The gear cover closes the top of a small wing servo, hangs it in its tray and holds three shafts. Datum: centre of the joint below, x lengthwise, z up, in mm.
- Tray: opening 24.0×8.2; screw holes at x ±13.5, Ø2.0 on the centreline and Ø1.5 at y ±2.5.
- Middle case: two end spigots within 19.64×7.04, R2.42, 1.0 high.
- Four M1 screws, heads Ø1.5, at x ±10.65, y ±2.95.
- Output at x 6.3: bearing 4×7×2 from z 4.9, 120 N; wheel Ø6.7 up to z 4.75; spline Ø3.9 ends at z 10.5 and needs 3 clear.
- Pins Ø1.193: x -2.85 up to z 4.55, 40 N; x 1.65 up to z 6.7, 100 N.
- Gears on them: Ø6.7 wheels up to z 2.55, then pinions, to z 2.68 and 4.83.
Make 4,000 a year, for a dry wing.

The long pin sets the material: 100 N on a seat 1.19 mm across, which grips over 1.4 mm behind its lead-in, averages 60 MPa, with much more at the edge. I mill the cover from 7075-T6 and anodise it with the bearing and pin seats masked: a film 0.01 mm thick would close each seat by about 0.01 mm, and they are meant to be only 0.004 and 0.003 mm tight. Bearing and pin seats are cut together with the gear room, in one set-up.

The room is 7.1 mm wide, which leaves 0.45 mm walls in an 8.0 mm hood. Its roof steps from 2.75 to 4.9 mm, so each gear stack floats by 0.07 mm. Over the motor end I hollow it to 6.7 mm to save weight.

The bearing is 0.004 mm tight against a shoulder, relieved by 0.1 mm over the inner ring. The top at 7.3 mm leaves 3.2 mm of spline.

The ears are 1.1 mm thick and the flange 1.7 mm under the screws. Hood corners of 2.9 mm radius clear the screw heads by 0.09 mm.

The part in build123d (millimetres):

```python
"""Gear cover."""

from collections import namedtuple
from math import radians, tan
from build123d import *

LENGTH = 23.5
THICK = 8.0
EDGE_BREAK = 0.1
LEAD_IN, LEAD_ANGLE, SEAT_FLARE = 0.3, 30, 0.05  # length and slope of the lead-ins; a bearing seat's is flatter
FLARE = LEAD_IN * tan(radians(LEAD_ANGLE))
SCREW_X, SCREW_Y, SCREW_CLEAR = 10.65, 2.95, 1.1
SCREWS = [(sx * SCREW_X, sy * SCREW_Y) for sx in (1, -1) for sy in (1, -1)]
COVER_H, HOOD_LENGTH, HOOD_R = 7.3, 20.6, 2.9
FLANGE_T, FLANGE_R, EAR_T, EAR_SPAN, EAR_R = 1.7, 1.1, 1.1, 30.0, 1.3
EAR_HOLE_X, EAR_HOLE_D, EAR_SIDE_HOLE_Y, EAR_SIDE_HOLE_D = 13.5, 2.0, 2.5, 1.5
HOOD_WALL = 0.45
ROOM_LENGTH, ROOM_W, ROOM_R = HOOD_LENGTH - 2 * HOOD_WALL, THICK - 2 * HOOD_WALL, HOOD_R - HOOD_WALL
LOW_ROOF_Z, HIGH_ROOF_Z, HIGH_ROOF_X = 2.75, 4.9, -0.6
HOLLOW_X, HOLLOW_Z = -4.6, 6.7
SHAFT_HOLE_D, RELIEF_D, RELIEF_DEPTH = 4.2, 6.0, 0.1
MODULE = 0.3
SHIFT = 0.3
Gear = namedtuple("Gear", "teeth shift outside backlash")  # only the teeth count here: they set the distances between the shafts
PINION = Gear(9, SHIFT, 3.4, 0.01)
WHEEL = Gear(21, -SHIFT, 6.7, 0.005)
LAST_PINION, OUTPUT_WHEEL = Gear(10, SHIFT, 3.7, 0.01), WHEEL
SOCKET_D = 1.2
PIN_PLAY = 0.007
PIN_PRESS = 0.003
PIN_GRIP = 1.8
PIN_D = SOCKET_D - PIN_PLAY
PIN_SEAT_D = PIN_D - PIN_PRESS


def pitch_d(gear):
    return MODULE * gear.teeth


def centres(pinion, wheel):
    return (pitch_d(pinion) + pitch_d(wheel)) / 2


OUTPUT_X = 6.3
LONG_PIN_X = OUTPUT_X - centres(LAST_PINION, OUTPUT_WHEEL)
SHORT_PIN_X = LONG_PIN_X - centres(PINION, WHEEL)
Bearing = namedtuple("Bearing", "bore outside width")
UPPER_BEARING = Bearing(4.0, 7.0, 2.0)
BEARING_PRESS = 0.004
UPPER_SEAT_D = UPPER_BEARING.outside - BEARING_PRESS
ON_BASE = (Align.CENTER, Align.CENTER, Align.MIN)


def level(z):
    return Plane.XY.offset(z)


def span(x0, x1, width, radius):
    """A rounded rectangle on the centre line, from x0 to x1."""
    with BuildSketch() as outline:
        with Locations(((x0 + x1) / 2, 0)):
            RectangleRounded(x1 - x0, width, radius)
    return outline.sketch


def mouth(outline, z, way, flare=FLARE):
    """The lead-in of a hole with this outline, which opens at height z and runs up (1) or down (-1) from there."""
    with BuildPart() as funnel:
        with BuildSketch(level(z)):
            add(outline)
            offset(amount=flare)
        with BuildSketch(level(z + way * LEAD_IN)):
            add(outline)
        loft()
    return funnel.part


def disc(x, d):
    with BuildSketch() as outline:
        with Locations((x, 0)):
            Circle(d / 2)
    return outline.sketch


with BuildPart() as cover:
    with BuildSketch():
        RectangleRounded(EAR_SPAN, THICK, EAR_R)
    extrude(amount=EAR_T)
    with BuildSketch():
        RectangleRounded(LENGTH, THICK, FLANGE_R)
    extrude(amount=FLANGE_T)
    with BuildSketch():
        RectangleRounded(HOOD_LENGTH, THICK, HOOD_R)
    extrude(amount=COVER_H)
    chamfer(cover.faces().sort_by(Axis.Z)[-1].edges(), EDGE_BREAK)
    # Gear room, higher over the last stage and hollowed over the motor
    room = span(-ROOM_LENGTH / 2, ROOM_LENGTH / 2, ROOM_W, ROOM_R)
    extrude(room, amount=LOW_ROOF_Z, mode=Mode.SUBTRACT)
    add(mouth(room, 0, 1), mode=Mode.SUBTRACT)
    extrude(span(HIGH_ROOF_X, ROOM_LENGTH / 2, ROOM_W, ROOM_R), amount=HIGH_ROOF_Z, mode=Mode.SUBTRACT)
    extrude(span(-ROOM_LENGTH / 2, HOLLOW_X, ROOM_W, ROOM_R), amount=HOLLOW_Z, mode=Mode.SUBTRACT)
    # Bearing seat, relieved over the inner ring, and the seats of the pins
    with Locations((OUTPUT_X, 0, HIGH_ROOF_Z)):
        Cylinder(UPPER_SEAT_D / 2, UPPER_BEARING.width, align=ON_BASE, mode=Mode.SUBTRACT)
        Cylinder(RELIEF_D / 2, UPPER_BEARING.width + RELIEF_DEPTH, align=ON_BASE, mode=Mode.SUBTRACT)
        Hole(SHAFT_HOLE_D / 2)
    add(mouth(disc(OUTPUT_X, UPPER_SEAT_D), HIGH_ROOF_Z, 1, SEAT_FLARE), mode=Mode.SUBTRACT)
    with Locations((SHORT_PIN_X, 0, LOW_ROOF_Z), (LONG_PIN_X, 0, HIGH_ROOF_Z)):
        Cylinder(PIN_SEAT_D / 2, PIN_GRIP, align=ON_BASE, mode=Mode.SUBTRACT)
        Cone(PIN_SEAT_D / 2 + FLARE, PIN_SEAT_D / 2 - FLARE, 2 * LEAD_IN, align=ON_BASE, mode=Mode.SUBTRACT)
    with Locations(*SCREWS):
        Hole(SCREW_CLEAR / 2)
    with GridLocations(2 * EAR_HOLE_X, 0, 2, 1):
        Hole(EAR_HOLE_D / 2)
    with GridLocations(2 * EAR_HOLE_X, 2 * EAR_SIDE_HOLE_Y, 2, 2):
        Hole(EAR_SIDE_HOLE_D / 2)

result = cover.part
```
